Needed: 800 a year of the piece that joins a sliding tube to the lower-leg frame of a motorised splint.

Datum: the centre of the tube's end, with x along the tube and outward from its end, y upward.
- Tube: Ø20 × 1.8, stainless steel. The joint is permanent. A Ø16 arm slides in the tube, and comes within 3 mm of its end at the shortest setting.
- Leg frame: a 10 mm shoulder screw across the plane of motion, at x = 61.7, y = 53.9. It turns in a flanged bush 10 × 12 × 9, flange Ø18.
- Room along that screw, including the bush's flange: 10, of which 4.5 lies on the patient's side of the tube's axis and 5.5 on the leg frame's side, where the flange goes.
- Load: 400 N, push or pull, through the screw. Its line passes 36 from the tube's centre at the tube's end.
- Slow swinging, several hours a day.
- In reach of the patient's hands, and wiped with disinfectant.

Everything lies in one plane, so a flat plate can do the whole job. I laser-cut it from 8 mm stainless and weld it to the tube. With the bush's 0.95 mm flange it takes 8.95 of the 10 mm available.

Two fingers, 14 mm long, straddle the tube in a 20.1 mm slot. They give four long seams, and set the plate's height and its angle in its own plane. The slot doesn't stop it from sliding sideways or turning about the tube, and at the screw there is only 0.5 mm to spare on each side. So a fixture must hold the plate on the tube's middle, with the eye's hole square to the plane of motion. The arm runs under these seams at the shortest setting: after welding, a 16.2 mm plug gauge must still pass to 3 mm from the tube's end. The load's offset makes 400 × 36 = 14.4 N·m there. The fingers' middles are 24 mm apart, so that adds about 600 N to the 200 N that each carries directly: 800 N over 31 mm², with the outer edges rounded, or 26 MPa.

From the tube the plate's middle line runs out to a corner at 14 mm, and then up to the screw as a band 22 mm wide. The bend is rounded to a radius of 14 inside and 30 outside. At that turn the load's lever is about 39 mm, and 15.6 N·m over 636 mm³, with the edges rounded, gives 24.5 MPa. So tight a bend raises this 1.43 times at its inner edge, to about 35 MPa, still far below the 200 or so at which the steel yields. Without the inner radius, the straight edge that runs on from the upper finger would meet the band in a sharp inside corner about 12 mm out from the tube, where the stress is higher and a crack can start. The shallower corner where the lower finger runs into the bend has the same radius of 14. The eye is 22 across with a reamed Ø12 hole, which leaves 5 mm round the bush. After welding it is polished with the tube.

The fingers' corners stand 4 mm proud of the tube where the patient's hands can reach them, and polishing alone doesn't surely round a laser-cut edge. So the plate's outer corners are cut to a radius of 3 mm, and before welding its outer edges are rounded to 1 mm with a radius cutter. The slot's edges stay square for the weld. So does the hole's edge on the patient's side, which the screw's head covers. The hole's other edge is chamfered 1.2 mm at 45°, which the program leaves out. The chamfer leads the bush in and makes room for the bend under its flange: a square edge would hold the flange off the plate, and there is only 0.55 mm to spare on that side. The bush still grips in 6.8 of the 8 mm, and its flange covers the chamfer.

The part in build123d (millimetres):

```python
"""Blade. It carries the lower leg on the end of the sliding tube (the sleeve), to which its two fingers are welded.

The origin is on the tube's axis, at the bend of the arm that slides in it, 345 from the end that the plate is welded to. From that end x points into the tube: the end is at x = -345, and outward is -x. y is up.
"""

import math
from build123d import *

TUBE_Z = 23
HIP = (992, TUBE_Z)
KNEE = (735, 308)
SHIN_ANGLE = 6
ARM_ANGLE = 18
ARM_RISE = 65
LUG = (-117, -31)
SHIN = Pos(0, *KNEE) * Rot(SHIN_ANGLE, 0, 0)
ARM = Pos(0, HIP[0], HIP[1] + ARM_RISE) * Rot(-ARM_ANGLE, 0, 0)
LUG_EYE = 11
FINGER_W = 28
SLEEVE_D = 20
SLEEVE_TO = 345
BLADE_T, BLADE_KINK, FINGER_L = 8, 14, 14
CORNER_R, BEND_R, EDGE_R = 3, 14, 1  # the outline's outer and inside corners, and the plate's outer edges


def point(frame, x, y, z):
    return tuple((frame * Pos(x, y, z)).position)


def rounded_path(points, radii):
    """A wire through the points, with these radii at the corners between."""
    points, edges = [Vector(*p) for p in points], []
    last = points[0]
    for before, corner, after, radius in zip(points, points[1:], points[2:], radii):
        a, b = (before - corner).normalized(), (after - corner).normalized()
        half = math.radians(a.get_angle(b)) / 2
        start, end = corner + a * (radius / math.tan(half)), corner + b * (radius / math.tan(half))
        middle = corner + (a + b).normalized() * (radius / math.sin(half) - radius)
        edges += [Edge.make_line(last, start), Edge.make_three_point_arc(start, middle, end)]
        last = end
    return Wire([*edges, Edge.make_line(last, points[-1])])


def band(points, radii, thickness):
    """The section of a bent strip: a face of this thickness along a middle line."""
    points = [Vector(*p) for p in points]
    lefts = [Vector(a.Y - b.Y, b.X - a.X).normalized() for a, b in zip(points, points[1:])]
    mitres = [lefts[0], *((a + b) / (1 + a.dot(b)) for a, b in zip(lefts, lefts[1:])), lefts[-1]]
    turns = [math.copysign(1, a.cross(b).Z) for a, b in zip(lefts, lefts[1:])]
    sides = [[p + m * off for p, m in zip(points, mitres)] for off in (thickness / 2, -thickness / 2)]
    rims = [rounded_path(side, [r - t * off for r, t in zip(radii, turns)]) for side, off in zip(sides, (thickness / 2, -thickness / 2))]
    return Face(Wire([*rims[0].edges(), *rims[1].edges(), *(Edge.make_line(sides[0][k], sides[1][k]) for k in (0, -1))]))


def shape(points):
    """A flat face through the points, looking up."""
    points = [Vector(*p) for p in points]
    area = sum(a.cross(b).Z for a, b in zip(points, points[1:] + points[:1]))
    return Face(Wire.make_polygon(points if area > 0 else points[::-1]))


BLADE_EYE = point(ARM.inverse() * SHIN, 0, *LUG)[1:]

with BuildPart() as blade:
    with BuildSketch() as outline:
        # The band's own inner arc lies within the upper finger's outline, so that BEND_R runs between straight edges
        add(band([(-SLEEVE_TO, 0), (-SLEEVE_TO - BLADE_KINK, 0), BLADE_EYE], [19], 2 * LUG_EYE))
        add(shape([(FINGER_L - SLEEVE_TO, s * FINGER_W / 2) for s in (1, -1)]
                  + [(-SLEEVE_TO - 4, -FINGER_W / 2), (-SLEEVE_TO - BLADE_KINK, -8), (-SLEEVE_TO - BLADE_KINK, FINGER_W / 2)]))
        root = -SLEEVE_TO - BLADE_KINK / 2  # the outer corners lie on the tube's side of it, the inside corners just beyond
        fillet([v for v in outline.vertices() if v.X > root], CORNER_R)
        fillet([v for v in outline.vertices() if root - BLADE_KINK / 2 < v.X < root], BEND_R)
        with Locations(BLADE_EYE):
            Circle(LUG_EYE)
    extrude(amount=BLADE_T / 2, both=True)
    levels = blade.edges().group_by(Axis.Z)
    fillet([*levels[0], *levels[-1]], EDGE_R)
    # Cut after the rounding: the slot's edges stay square for the weld. The hole's chamfer under the bush's flange isn't drawn
    with BuildSketch():
        with Locations((FINGER_L - SLEEVE_TO, 0)):
            Rectangle(2 * FINGER_L, SLEEVE_D + 0.1)
        with Locations(BLADE_EYE):
            Circle(6)
    extrude(amount=BLADE_T, both=True, mode=Mode.SUBTRACT)

result = blade.part
```
